Base of a 155 g quadcopter; it carries everything and stands on z = 0 (x left, y aft, mm). Needed: 200,000 a year.

- Motors: undersides at z 12, axes (±56.5, −45.5) and (±42.5, 45.5), three M1.6 holes on an 11 circle, leads inboard. Air leaves through a 66 mm opening round each axis.
- Deck: meets it at z 27, at radius 39.5 round the motor axes. Its 3.7 bosses at (±24, 10), (0, 30), (0, 44) and the canopy's at (±10.5, −36.3), (±19.5, −2.7) end at z 21.5, for 1.7 screws from below. Its duct linings, 33 to 34.1 in radius at the foot, come down round the motor axes to z 17.5; the front two have a gate stub there, at 135° from outboard toward aft.
- Main board: z 18.6, holes (±16, −28), (±16, 13).
- Camera ears: z 23, holes (±16.4, −36.6). The camera is 38 wide, lies ahead of y −41 and tilts to look down; its side keys rest at z 23, out to x ±20.3.
- Guard hooks, 4.4 wide, catch at z 23.3: 100, −6, −35, −125° round front axes; −79, 5, 125° round rear (from outboard, toward aft).
- Lamp strips: 208° at radius 36, centred on −9° (front) and 15° (rear), lower edge z 19.9; they must shine outward.
- Button (0, 11.5) and camera (0, −2) face down.

One foot may take a 19 mJ landing.

The frame has to hold many things at set heights and let light out, so it is one injection moulding in translucent ABS, with walls of 1 mm.

Each motor sits on a 17.4 mm pod with a 1.2 mm plate, so a 3 mm screw still enters the motor by 1.8 mm. A hollow foot stands under the pod. Three struts join it to the duct; one is a 6 mm channel that takes the leads out of the airflow. With 19 mJ on one foot a narrow strut takes some 20 N and reaches 20 × 10.8 / 6.3 = 34 MPa, close to what ABS bears, so that landing needs a test.

The eight wells are open below for the screw heads. Their upper ends are 3.9 mm sockets, which centre the 3.7 mm bosses of deck and canopy. Hook windows are 5.0 mm wide, 0.3 mm clear on each side. Posts with a ledge bend each light strip to its radius. Twelve slots in the belly let cooling air in under the board, and a collar shields the button.

The model, in CadQuery:

```python
"""Lower frame."""

import math
import cadquery as cq

WALL = 1.0
PLAY = 0.1
DRAFT = 1.0
FRONT_X, REAR_X, ROTOR_Y = 56.5, 42.5, 45.5
DUCT_R = 39.5
THROAT_R = 33.0
BOWL_R = 9.0
HULL_Z = 15.5
SEAT_Z = 17.4
SPLIT_Z = 27.0
LINING_BACK = [(34.1, SEAT_Z + PLAY), (34.2, 19.5), (34.8, 22.0), (35.8, 24.0), (38.0, SPLIT_Z)]
SLOT_R, NOSE_NOTCH_R = 7.5, 22.0
TAIL_NOTCH_R = 7.5
HOOKS = {"front": (100, -6, -35, -125), "rear": (-79, 5, 125)}  # degrees about each left duct, from outboard toward aft; the right ducts mirror them
STRUTS = {"front": (0, -125), "rear": (0, 120)}
CHANNEL = {"front": 116, "rear": -133}
STRIP_MIDDLE = {"front": -9, "rear": 15}
LAMPS = 12
LAMP_PITCH = 18
STRIP_R = 36.0
STRIP_Z = 19.9
STRIP_POST = (0.9, 3.0, 1.9)
POD_D, POD_TOP, POD_BOTTOM, POD_PLATE = 17.4, 12.0, 6.4, 1.2
FOOT_D = 7.0
STRUT_W, STRUT_H, STRUT_ROOT_Z, STRUT_TOE, CHANNEL_W = 3.2, 3.5, 11.2, 2.7, 6.0
PAN_W, PAN_FRONT, PAN_REAR, PAN_Z = 40.0, -32.6, 18.0, 8.5
VENT_X, VENT_ROWS, VENT_PITCH, VENT_SIZE = 11.8, (-18.5, -1.0), 3.0, (1.4, 11.0)
SCREW_L = 5.0
PILOT_D = 1.3
CLEAR_D = 2.0
BOSS_D = 3.7
HEAD_ROOM_D = 3.8
JOINT_Z = 21.5
FRAME_SCREWS = [(24, 10), (-24, 10), (0, 30), (0, 44)]
NOSE_SCREWS = [(10.5, -36.3), (-10.5, -36.3)]
FLANK_SCREWS = [(19.5, -2.7), (-19.5, -2.7)]
CANOPY_SCREWS = NOSE_SCREWS + FLANK_SCREWS
WELLS = FRAME_SCREWS + CANOPY_SCREWS
BOARD_SCREWS = [(16, -28), (-16, -28), (16, 13), (-16, 13)]
HOOK_W = 4.4
WINDOW_Z = 19.6
WINDOW_TOP = 23.55
MOTOR_PCD = 11.0
MOTOR_SCREW_D = 1.6
CAMERA_Z = 23.6
CHEEK_X = 19.2
BAY_Y = -40.4
EAR_X = 16.4
EAR_Y = -36.6
EAR_T = 1.2
EAR_W = 4.4
BOARD_Z = 18.6
BUTTON = (0, 11.5)
BUTTON_D = 6.4
COLLAR = (9.2, 1.2)
FLOW_Y = -2.0
DUCTS = [("front", 1), ("front", -1), ("rear", -1), ("rear", 1)]


def tan(degrees):
    return math.tan(math.radians(degrees))


def polar(r, degrees):
    return cq.Vector(r * math.cos(math.radians(degrees)), r * math.sin(math.radians(degrees)), 0)


def centre(end, side=1):
    return cq.Vector(side * FRONT_X, -ROTOR_Y, 0) if end == "front" else cq.Vector(side * REAR_X, ROTOR_Y, 0)


def around(end, side, angle=0, z=0):
    """The place on a duct's axis whose x points along that angle."""
    return cq.Location(centre(end, side) + cq.Vector(0, 0, z), cq.Vector(0, 0, 1), angle if side > 0 else 180 - angle)


def place(part, places):
    """Copies of a part, one at each place."""
    return cq.Workplane("XY").newObject([part.val().moved(at) for at in places])


def both(half):
    """A closed outline from its left half."""
    return [*half, *[(-x, y) for x, y in reversed(half)]]


def turned(points, arc=360):
    return cq.Workplane("XZ").polyline(points).close().revolve(arc, (0, 0, 0), (0, 1, 0))


def posts(points, tip, root, d, draft=DRAFT):
    """Bosses or core pins along z: d across at the tip, growing toward the root."""
    pin = turned([(0, tip), (d / 2, tip), (d / 2 + abs(root - tip) * tan(draft), root), (0, root)])
    return place(pin, [cq.Location(cq.Vector(x, y, 0)) for x, y in points])


def block(xs, ys, tip, root, draft=0.0):
    """A rib or pocket along z, to its sizes at the tip and growing toward its root."""
    wide, deep = abs(xs[1] - xs[0]), abs(ys[1] - ys[0])
    more = 2 * abs(root - tip) * tan(draft)
    return (
        cq.Workplane("XY", origin=(sum(xs) / 2, sum(ys) / 2, tip))
        .rect(wide, deep)
        .workplane(offset=root - tip)
        .rect(wide + more, deep + more)
        .loft(ruled=True)
    )


def notch(a, b, r):
    """The centre of the hollow of radius r that touches two ducts, left of the way from b to a."""
    way = (b - a).normalized()
    away = math.copysign(math.sqrt((DUCT_R + abs(r)) ** 2 - ((b - a).Length / 2) ** 2), r)
    return (a + b) * 0.5 - cq.Vector(-way.y, way.x, 0) * away


def outline(inside=0.0):
    """The plan of the frame: four ducts and the four hollows between them."""
    fl, fr, rr, rl = (centre(*d) for d in DUCTS)
    ring = [fl, notch(fl, rl, -SLOT_R), rl, notch(rl, rr, TAIL_NOTCH_R), rr, notch(rr, fr, -SLOT_R), fr, notch(fr, fl, NOSE_NOTCH_R)]
    plan = cq.Workplane("XY", origin=(0, 0, HULL_Z + inside))
    for k, here in enumerate(ring):
        before, after = ring[k - 1] - here, ring[(k + 1) % 8] - here
        start, end = (math.degrees(math.atan2(v.y, v.x)) for v in (before, after))
        if k % 2:
            r, arc = before.Length - DUCT_R + inside, -((start - end) % 360)
        else:
            r, arc = DUCT_R - inside, (end - start) % 360
        if k == 0:
            first = here + polar(r, start)
            plan = plan.moveTo(first.x, first.y)
        plan = plan.threePointArc(here + polar(r, start + arc / 2), here + polar(r, start + arc))
    return plan.close()


def hull(inside=0.0, top=SPLIT_Z):
    """The lower frame's bowls and belly pan as one solid."""
    bowls = outline(inside).extrude(top - HULL_Z - inside).faces("<Z").edges().fillet(BOWL_R - inside)
    pan_top = HULL_Z + WALL + 0.2
    depth = pan_top - PAN_Z - inside
    wide, long, r = PAN_W - 2 * inside, PAN_REAR - PAN_FRONT - 2 * inside, 5 - inside
    less = depth * tan(4)
    pan = (
        cq.Workplane("XY", origin=(0, (PAN_FRONT + PAN_REAR) / 2, pan_top))
        .placeSketch(
            cq.Sketch().rect(wide, long).vertices().fillet(r),
            cq.Sketch().rect(wide - 2 * less, long - 2 * less).vertices().fillet(r - less).moved(cq.Location(cq.Vector(0, 0, -depth))),
        )
        .loft()
        .faces("<Z")
        .edges()
        .fillet(2 - inside)
    )
    return bowls.union(pan)


def strut_top(r):
    return STRUT_ROOT_Z + (r - POD_D / 2) * (SEAT_Z - STRUT_ROOT_Z) / (THROAT_R - POD_D / 2)


def rising(width, rows):
    """A bar along x through rows (x, top, bottom), narrower below for draft."""
    sections = []
    for x, top, bottom in rows:
        points = both([(width / 2 - (SEAT_Z - z + (x - THROAT_R) * 0.25) * tan(2), z) for z in (bottom, top)])
        sections.append(cq.Wire.makePolygon([cq.Vector(x, y, z) for y, z in points], close=True))
    return cq.Workplane(obj=cq.Solid.makeLoft(sections, True))


def strut(width, reach, toe=0.0):
    """A bar from the pod to the duct's seat; its underside runs up into the bowl over the toe."""
    rows = [(r, strut_top(r), strut_top(r) - STRUT_H) for r in (POD_D / 2 - 0.8, THROAT_R - toe)]
    heel = [(THROAT_R, SEAT_Z, HULL_Z - 0.3)] if toe else []
    return rising(width, [*rows, *heel, (reach, SEAT_Z, SEAT_Z - 1.2)])


def trough():
    """The room for the motor's leads in the wide strut."""
    start, floor = POD_D / 2 + 0.3, STRUT_H - WALL
    return rising(CHANNEL_W - 2 * WALL, [(start, strut_top(start) + 2, strut_top(start) - floor), (THROAT_R, SEAT_Z + 2, SEAT_Z - floor), (THROAT_R + 2.2, SEAT_Z + 2.55, SEAT_Z + 0.2)])


def foot_bore():
    return posts([(0, 0)], WALL + 0.2, POD_TOP + 1, FOOT_D - 2 * WALL - 1, 2.5)


def motor_holes():
    return [polar(MOTOR_PCD / 2, a).toTuple()[:2] for a in (60, 180, 300)]


def pod():
    """A motor's seat and the foot under it; the leads leave along +x."""
    r, under = POD_D / 2, POD_TOP - POD_PLATE
    return (
        turned([(0, POD_TOP), (r, POD_TOP), (r - 0.2, POD_BOTTOM), (r - 1.1, POD_BOTTOM), (r - 1.25, under), (FOOT_D / 2, under), (FOOT_D / 2 - 0.5, 0.6), (FOOT_D / 2 - 1.1, 0), (0, 0)])
        .cut(foot_bore())
        .cut(posts(motor_holes(), under - 0.5, POD_TOP + 1, MOTOR_SCREW_D + 0.3, 0))
    )


def lamp_angles():
    return [(k - (LAMPS - 1) / 2) * LAMP_PITCH for k in range(LAMPS)]


def strip_post():
    """One of the posts whose faces make a cylinder for the light strip, with a ledge for its lower edge."""
    thick, wide, high = STRIP_POST
    return (
        turned([(STRIP_R - thick - 0.08, SEAT_Z + 0.1), (STRIP_R + 0.9, STRIP_Z - 0.8), (STRIP_R + 0.9, STRIP_Z), (STRIP_R, STRIP_Z), (STRIP_R, STRIP_Z + high), (STRIP_R - thick, STRIP_Z + high)], 10)
        .rotate((0, 0, 0), (0, 0, 1), -5)
        .intersect(block((30, 40), (-wide / 2, wide / 2), STRIP_Z + high + 0.1, SEAT_Z - 1, DRAFT))
    )


def hook_places():
    return [around(end, side, a) for end, side in DUCTS for a in HOOKS[end]]


def lining_gates():
    """Where the melt enters the deck: at the foot of its two front linings."""
    return [around("front", s, 135, SEAT_Z + PLAY) * cq.Location(cq.Vector(THROAT_R + WALL / 2, 0, 0)) for s in (1, -1)]


def make_lower_frame():
    ear_z = CAMERA_Z - EAR_T / 2
    ears = [(s * EAR_X, EAR_Y) for s in (1, -1)]
    ducts = [around(*d) for d in DUCTS]
    channels = [around(end, side, CHANNEL[end]) for end, side in DUCTS]

    hollow = hull(WALL, SPLIT_Z + 1)
    # Walls of the camera's bay
    hollow = hollow.cut(block((-CHEEK_X - WALL, CHEEK_X + WALL), (-70, BAY_Y + WALL), SPLIT_Z + 2, HULL_Z - 1, DRAFT))
    # Wells for the screws of deck and canopy
    hollow = hollow.cut(posts(WELLS, JOINT_Z + 0.6, PAN_Z, HEAD_ROOM_D + 2 * WALL))
    for x, y in NOSE_SCREWS:
        hollow = hollow.cut(block((x - 2.2, x + 2.2), (BAY_Y, y), JOINT_Z + 0.5, HULL_Z, DRAFT))
    # Bosses for the main board and the camera's ears
    hollow = hollow.cut(posts(BOARD_SCREWS, BOARD_Z, PAN_Z, BOSS_D))
    hollow = hollow.cut(posts(ears, ear_z, HULL_Z, BOSS_D))
    for x, y in ears:
        hollow = hollow.cut(block((x - 0.5, x + 0.5), (BAY_Y, y), ear_z - 0.4, HULL_Z, DRAFT))
    # Seats for the duct linings
    hollow = hollow.cut(place(posts([(0, 0)], SEAT_Z, HULL_Z, 2 * LINING_BACK[0][0], 3), ducts))
    # Guide for the button and pocket for the downward camera
    hollow = hollow.cut(posts([BUTTON], PAN_Z + WALL + 3.5, PAN_Z, BUTTON_D + 5))
    hollow = hollow.cut(block((-5.1, 5.1), (FLOW_Y - 5.1, FLOW_Y + 5.1), PAN_Z + WALL + 3, PAN_Z, DRAFT))

    frame = hull().cut(hollow)
    frame = frame.cut(place(posts([(0, 0)], SEAT_Z + 0.05, HULL_Z - 1, 2 * THROAT_R, 2), ducts))
    frame = frame.cut(block((-CHEEK_X, CHEEK_X), (-70, BAY_Y), HULL_Z - 1, SPLIT_Z + 1, 0.6))
    for s in (1, -1):
        frame = frame.cut(block((s * (EAR_X - EAR_W / 2 - 0.6), s * (CHEEK_X + 1.7)), (-59.3, BAY_Y + 2), ear_z, SPLIT_Z + 1, DRAFT))
    frame = frame.cut(block((-3.6, 3.6), (BAY_Y - 1, BAY_Y + 2), CAMERA_Z - 2.4, SPLIT_Z + 1, DRAFT))
    # Struts and motor pods
    frame = frame.union(place(strut(STRUT_W, THROAT_R + 1.6, STRUT_TOE), [around(end, side, a) for end, side in DUCTS for a in STRUTS[end]]))
    frame = frame.union(place(strut(CHANNEL_W, THROAT_R + 3), channels))
    frame = frame.union(place(pod(), channels))
    frame = frame.cut(place(trough(), channels))
    frame = frame.union(place(strip_post(), [around(end, side, STRIP_MIDDLE[end] + a) for end, side in DUCTS for a in lamp_angles()]))
    # A collar keeps a palm off the button
    r, low = COLLAR[0] / 2, PAN_Z - COLLAR[1]
    collar = turned([(r - 0.5, PAN_Z + 0.9), (r, low), (r + 0.9, low), (r + 1, PAN_Z + 0.9)])
    frame = frame.union(collar.translate((*BUTTON, 0)))
    # Windows for the guards' hooks
    frame = frame.cut(place(block((36.9, 42), (-HOOK_W / 2 - 0.3, HOOK_W / 2 + 0.3), WINDOW_Z, WINDOW_TOP), hook_places()))
    # Room for the stubs of the deck's gates
    frame = frame.cut(place(block((-1, 1), (-2.2, 2.2), -0.6, 1, DRAFT), lining_gates()))
    # Screw holes, and the spigot seats that centre the bosses of deck and canopy
    for tip, root, d in ((JOINT_Z - WALL, PAN_Z - 1, HEAD_ROOM_D), (JOINT_Z - 2, JOINT_Z + 1, CLEAR_D), (JOINT_Z, JOINT_Z + 1, BOSS_D + 0.2)):
        frame = frame.cut(posts(WELLS, tip, root, d))
    frame = frame.cut(posts(BOARD_SCREWS, BOARD_Z - SCREW_L, BOARD_Z + 1, PILOT_D, 0))
    frame = frame.cut(posts(ears, ear_z - SCREW_L, ear_z + 1, PILOT_D, 0))
    # Openings in the belly: button, downward camera and vents
    frame = frame.cut(posts([BUTTON], PAN_Z + WALL, PAN_Z + 6, BUTTON_D + 3))
    frame = frame.cut(block((-4.1, 4.1), (FLOW_Y - 4.1, FLOW_Y + 4.1), PAN_Z + WALL, PAN_Z + 6, DRAFT))
    openings = (
        cq.Workplane("XY", origin=(0, 0, PAN_Z - 1))
        .pushPoints([BUTTON])
        .circle(BUTTON_D / 2 + 0.2)
        .pushPoints([(0, FLOW_Y)])
        .circle(2.6)
        .pushPoints([(s * VENT_X + k * VENT_PITCH, y) for s in (1, -1) for y in VENT_ROWS for k in (-1, 0, 1)])
        .slot2D(VENT_SIZE[1], VENT_SIZE[0], 90)
        .extrude(WALL + 1.5)
    )
    return frame.cut(openings)


result = make_lower_frame()
```
